- An endless track carries one side of a robotic pool cleaner and takes drive from one wheel to the other.
- Datum across: the chassis' side wall.
- Front wheel: 40 grooves, tooth tips at radius 63.4 mm, groove floors at 58.0 mm. Rear wheel: 22 grooves, 34.0 and 28.6 mm. Both are toothed from 5 to 39 mm out, where a flange closes the grooves.
- Groove pitch on the belt's middle line: 10.25 mm.
- The axles are 330.5 mm apart along the floor, the front one 29.4 mm higher. They are fixed; nothing adjusts the tension.
- Pull: 70 N in normal drive, up to 104 N if one track does all the work. Both directions, 12.5 m/min.
- Must grip wet tile and liner, on floor and wall, without marking them.
- Chlorinated water and sun.
- 200,000 a year.

With fixed axles the track must supply its own tension, so it has to be elastic. I mould it as a ring in TPE of 85 Shore A, parted in the belt's middle plane.

The path round both wheels is 96 × 10.25 = 984 mm. I mould the track about 7 mm shorter. With a modulus of some 30 MPa, 0.7% stretch on a 4 by 40 mm belt pulls with roughly 35 N.

Inside stand 96 cogs, 5 mm high and about 4.5 mm thick at the root. They are narrower than the grooves, which forgives the stretch. They end 38.5 mm out, just short of the wheels' flange, so the flange keeps the track from wandering outward. One cog root has about 150 mm², so even 104 N on a single cog is only 0.7 MPa.

Outside, every second cog is backed by a cross lug 3 mm high that tapers to 3.6 mm. Cogs and lugs lean slightly from the middle to both edges, for release.

The model, in CadQuery:

```python
"""Track. An endless belt of 85 Shore A with cogs inside and cross lugs outside. The cogs stop short of the wheels' flanges."""

import math
import cadquery as cq

DRAFT = 0.6
PITCH, TRACK_TEETH, FRONT_TEETH, REAR_TEETH = 10.25, 96, 40, 22
BELT, LUG, COG, TRACK_IN, TRACK_WIDTH = 4, 3, 5, 4.5, 40
FRONT_R, REAR_R = (teeth * PITCH / math.tau for teeth in (FRONT_TEETH, REAR_TEETH))
WHEELBASE = 330.5
TRACK_SHORT = 1.8  # the track is drawn as moulded, this far into each wheel: it is stretched on by 7 mm, and pulls with about 35 N
TRACK_RUN = WHEELBASE - 2 * TRACK_SHORT
SLOPE = math.degrees(math.atan2(FRONT_R - REAR_R, TRACK_RUN))
AXLE_GAP = math.hypot(TRACK_RUN, FRONT_R - REAR_R)
WHEEL_OUT = 39


def tan(degrees):
    return math.tan(math.radians(degrees))


def polar(radius, degrees, centre=(0, 0)):
    return centre[0] + radius * math.cos(math.radians(degrees)), centre[1] + radius * math.sin(math.radians(degrees))


def track_places():
    """Each tooth's place on the pitch line, from the track's front round: x is along the track and -y is outward."""
    front_arc, rear_arc = FRONT_R * math.radians(90 + SLOPE), REAR_R * math.radians(90 - SLOPE)
    lower, upper = [], []
    for k in range(TRACK_TEETH // 2 + 1):
        run = k * 2 * (front_arc + TRACK_RUN + rear_arc) / TRACK_TEETH - front_arc
        centre, r, bent, slide = ((0, 0, 0), FRONT_R, min(run, 0), max(run, 0)) if run < TRACK_RUN else ((AXLE_GAP, 0, 0), REAR_R, run - TRACK_RUN, 0)
        angle = SLOPE + math.degrees(bent / r)
        lower.append(cq.Location(centre, (0, 0, 1), angle) * cq.Location((slide, -r, 0)))
        upper.append(cq.Location(centre, (0, 0, 1), 180 - angle) * cq.Location((-slide, -r, 0)))
    return lower + upper[-2:0:-1]


def round_both(front_r, rear_r, z):
    """The outline round two circles on the x axis, an axle gap apart."""
    angle, rear = math.degrees(math.acos((front_r - rear_r) / AXLE_GAP)), (AXLE_GAP, 0)
    a, b, c, d = (*polar(front_r, angle), z), (*polar(front_r, -angle), z), (*polar(rear_r, -angle, rear), z), (*polar(rear_r, angle, rear), z)
    return cq.Wire.assembleEdges([
        cq.Edge.makeThreePointArc(cq.Vector(a), cq.Vector(-front_r, 0, z), cq.Vector(b)),
        cq.Edge.makeLine(cq.Vector(b), cq.Vector(c)),
        cq.Edge.makeThreePointArc(cq.Vector(c), cq.Vector(AXLE_GAP + rear_r, 0, z), cq.Vector(d)),
        cq.Edge.makeLine(cq.Vector(d), cq.Vector(a)),
    ])


def racetrack(*levels):
    """A solid round both wheels, through levels (z, how far outside the pitch line)."""
    return cq.Workplane(obj=cq.Solid.makeLoft([round_both(FRONT_R + out, REAR_R + out, z) for z, out in levels], True))


edge, lean = TRACK_IN + TRACK_WIDTH, TRACK_WIDTH / 2 * tan(DRAFT)
middle = (TRACK_IN + edge) / 2
rounded = lambda half, z0, z1, mid: [(half - lean, z0), (half, mid), (half - lean, z1), (lean - half, z1), (-half, mid), (lean - half, z0)]
lug = (
    cq.Workplane("XZ", origin=(0, -0.5, 0))
    .polyline(rounded(5, TRACK_IN + 0.2, edge - 0.2, middle)).close()
    .workplane(offset=BELT / 2 + LUG - 0.5)
    .polyline(rounded(1.8, TRACK_IN + 3.5, edge - 3.5, middle)).close()
    .loft(ruled=True)
)
cog = (
    cq.Workplane("XZ", origin=(0, 0.5, 0))
    .polyline(rounded(2.5, TRACK_IN + 0.5, WHEEL_OUT - 0.5, middle)).close()
    .workplane(offset=0.5 - BELT / 2 - COG)
    .polyline(rounded(1.5, TRACK_IN + 1.5, WHEEL_OUT - 1, middle)).close()
    .loft(ruled=True)
)
belt = racetrack((TRACK_IN, BELT / 2 - lean), (middle, BELT / 2), (edge, BELT / 2 - lean)).cut(
    racetrack((TRACK_IN, lean - BELT / 2), (middle, -BELT / 2), (edge, lean - BELT / 2))
)
places = track_places()
teeth = [cog.val().moved(place) for place in places] + [lug.val().moved(place) for place in places[::2]]

result = belt.union(cq.Workplane().newObject(teeth))
```
